In a display cabinet, this piece carries 8 kg of crockery in a bay 505.5 mm wide, lying loose on four steel pins so that the owner can lift it out, and it may sag 2 mm at most. Measured back from the case's front edge, the pins are centred at 72 and 333 mm; each is 5 mm across and stands 7.5 mm out of the bay's side, the first 1.5 mm being a 7 mm collar. Sliding doors sweep the space up to 46 mm from that edge and must never be touched, the cabinet's back begins at 356 mm, and 10,000 are needed a year.

The load is light and the span short, so plain 15 mm MDF does. With 8 kg spread over it and its own weight it bends about 0.7 mm (E 2,500 MPa), which leaves room for creep.

It is 501.5 mm long, 2 mm short of the bay at each end, so it clears the pins' collars. Its 305 mm depth runs from 50 to 355 mm, 4 mm behind the doors and 1 mm off the back.

A loose board could creep forwards into a door. Four notches in the underside, 9 mm long, 6 wide and 2.5 deep, drop over the pins and leave only 0.5 mm of play each way. They lie 22 mm from both long edges, so the shelf fits either way round. The router cuts the notches and the outline; the long edges are broken by 0.6 mm and the board is painted.

CAD program (FreeCAD, mm):

```python
"""Shelf. Its underside is at z = 0 and its front edge at y = 0, 50 mm behind the case's front edge."""

import FreeCAD as App
import Part
from FreeCAD import Vector

WIDTH = 1056
DEPTH = 356
BOARD = 15
EASE = 0.6  # broken edges
SETBACK = 50  # divider and shelves stand behind both doors
SHELF_GAP = 2  # at each end
NOTCH_L, NOTCH_W, NOTCH_DEEP = 9, 6, 2.5  # under a shelf, over each pin
PIN_INSET = 22
SPARE = 1  # gap between the shelf and the cabinet's back
OPENING = WIDTH - 2 * BOARD
SHELF_L, SHELF_W = (OPENING - BOARD) / 2 - 2 * SHELF_GAP, DEPTH - SETBACK - SPARE
PIN_Y = (SETBACK + PIN_INSET, SETBACK + SHELF_W - PIN_INSET)  # a shelf fits either way round
BOTH = (-1, 1)
SHELF_NOTCHES = [(s * SHELF_L / 2, y - SETBACK) for s in BOTH for y in PIN_Y]

# the pins lie in these, so the shelf can't slide into a door's way
r = NOTCH_W / 2
c = NOTCH_L - r
outline = Part.Wire([
    Part.LineSegment(Vector(-c, -r, 0), Vector(c, -r, 0)).toShape(),
    Part.Arc(Vector(c, -r, 0), Vector(NOTCH_L, 0, 0), Vector(c, r, 0)).toShape(),
    Part.LineSegment(Vector(c, r, 0), Vector(-c, r, 0)).toShape(),
    Part.Arc(Vector(-c, r, 0), Vector(-NOTCH_L, 0, 0), Vector(-c, -r, 0)).toShape(),
])
notch = Part.Face(outline).extrude(Vector(0, 0, NOTCH_DEEP))
notches = [notch.translated(Vector(x, y, 0)) for x, y in SHELF_NOTCHES]

shelf = Part.makeBox(SHELF_L, SHELF_W, BOARD, Vector(-SHELF_L / 2, 0, 0))
long_edges = [e for e in shelf.Edges if e.BoundBox.XLength > 1]
shelf = shelf.makeChamfer(EASE, long_edges)
shelf = shelf.cut(notches)

result = shelf
Part.show(result)
```
